Two levers draw back the pull rod of a hand riveter. The piece wanted here sits on the rod's tail and takes their force. The datum is the rod's rear shoulder, on its axis.

- Rod: M11 × 1 tail behind a 12.94 mm shoulder.
- Levers: each ends in a hard steel roller, 8.9 mm across, with 13.7 mm of bearing length. The roller axes lie 8.5 mm behind the datum, one on each side. During the stroke they move between 11.0 and 15.2 mm from the rod's axis.
- Force: up to 7 kN rearwards from each roller.
- Room: 14.5 mm between the lever plates, and 36 mm between the body's ears, with R3 in the front corners; 25 mm along the rod.
- Both levers must keep the same angle.
- 8,000 a year, greased, outdoors.

The rollers travel 4.2 mm sideways, so they need slots rather than holes. Each slot is 9 mm wide and open at the side; its round root leaves the roller 0.25 mm at its innermost point. Straight flanks square to the rod hold both levers at one angle.

Contact decides the steel. A 4.45 mm radius on a flat at 7 kN gives 0.418 × √(7,000 × 210,000 / (13.7 × 4.45)) = 2,050 MPa. 42CrMo4 at 50 HRC bears about 2,600 MPa.

Behind each slot stands an 8 mm web. Near the slot's root it sees 7,000 × 6.7 / (14 × 8.6² / 6) = 270 MPa, which is easy for this steel.

The block is 21 × 35 × 14 mm, so it clears the ears by 0.5 mm and the plates by 0.25 mm a side. Its front corners are chamfered 3 mm for the ears' radii. It is sawn from flat bar, milled, drilled and tapped, then hardened, zinc plated and baked.

CAD program (CadQuery, mm):

```python
"""Crosshead."""

import cadquery as cq

HEAD_L, HEAD_W = 21, 35
HEAD_T, SLOT_X, SLOT_ROOT = 14, 8.5, 10.8
BUSH_SEAT = 9  # width of the slots for the rollers
INSIDE_R = 3
TAIL_THREAD = 11

slots = (
    cq.Workplane("XY")
    .pushPoints([(SLOT_X, SLOT_ROOT + HEAD_W / 2), (SLOT_X, -SLOT_ROOT - HEAD_W / 2)])
    .slot2D(HEAD_W + BUSH_SEAT, BUSH_SEAT, 90)
    .extrude(HEAD_T / 2, both=True)
)
tail_hole = cq.Workplane("YZ").circle(TAIL_THREAD / 2).extrude(HEAD_L)

result = (
    cq.Workplane("XY")
    .box(HEAD_L, HEAD_W, HEAD_T, centered=(False, True, True))
    .edges("|Z and <X")
    .chamfer(INSIDE_R)  # clears the roots of the ears
    .cut(slots)
    .cut(tail_hole)
)
```
